- Keeps hair and grit in a mop-washing basin out of the drain; the user takes it out to rinse.
- Datum: the sump floor, height 0.
- Stands upright across the sump's entrance, which is 32 wide. On each side is a vertical guide groove, 2.2 wide and 10.8 high; the groove bottoms are 40.4 apart.
- Behind it, the suction pipe's mouth hangs 1.5 above the sump floor; the line then narrows to 6 bore.
- The basin's lowest rim is 8.8 up. If the strainer clogs, water must still reach the sump before it spills there.
- Free height above: 30.
- Load: a few millimetres of water, and fingers. Dirty water with detergent.
- 50,000 pieces a year.

Two heights decide this part. Its shoulders end 7.3 mm above the sump floor, 1.5 mm below the basin's rim, so water runs over a clogged strainer before it leaves the basin.

Eight slots, each 1.2 × 4.8 mm, span the entrance. Bars of 2.8 mm remain between them. The 1.5 mm under the suction pipe's mouth sets the slots' width, not the line's 6 mm bore. Slots of 2 mm would be 0.5 mm wider than that gap, and grit of 1.5 to 2 mm would get through and lodge there. At 1.2 mm they are 0.3 mm narrower than the gap, and the eight still open 46 mm², against the bore's 28 mm².

The plate is 40 mm wide and 2 mm thick, which leaves 0.2 mm of play in thickness and 0.4 mm in width. It slides in without tools. A tab 12 mm wide rises to 13.3 mm, above the shoulders, for two fingers.

ABS suits cold water and detergent. Every feature runs straight through the thickness, so a simple two-part injection mould makes it, with no slides.

The model, in CadQuery:

```python
"""Strainer. Its shoulders lie under the basin's front rim, so that water still reaches the sump when the slots clog. The sump floor is at z = 3.2, and the middle of the plate's thickness at y = 160."""

import cadquery as cq

SUMP_HALF = 18
SUMP_Z = 3.2
STRAINER_Y = 160

plate = (
    cq.Workplane("XY", origin=(0, STRAINER_Y, SUMP_Z))
    .box(2 * (SUMP_HALF + 2), 2, 10.5 - SUMP_Z, centered=(True, True, False))
    .edges("|Y")
    .fillet(1)
)
neck = (
    cq.Workplane("XY", origin=(0, STRAINER_Y, 8))
    .box(12, 2, 16.5 - 8, centered=(True, True, False))
    .edges("|Y")
    .fillet(1)
)
slots = (
    cq.Workplane("XZ", origin=(0, STRAINER_Y + 2, SUMP_Z + 3.6))
    .rarray(4, 1, 8, 1)
    .rect(1.2, 4.8)  # narrower than the gap of 1.5 under the suction pipe's mouth
    .extrude(4)
)

result = plate.union(neck).cut(slots)
```
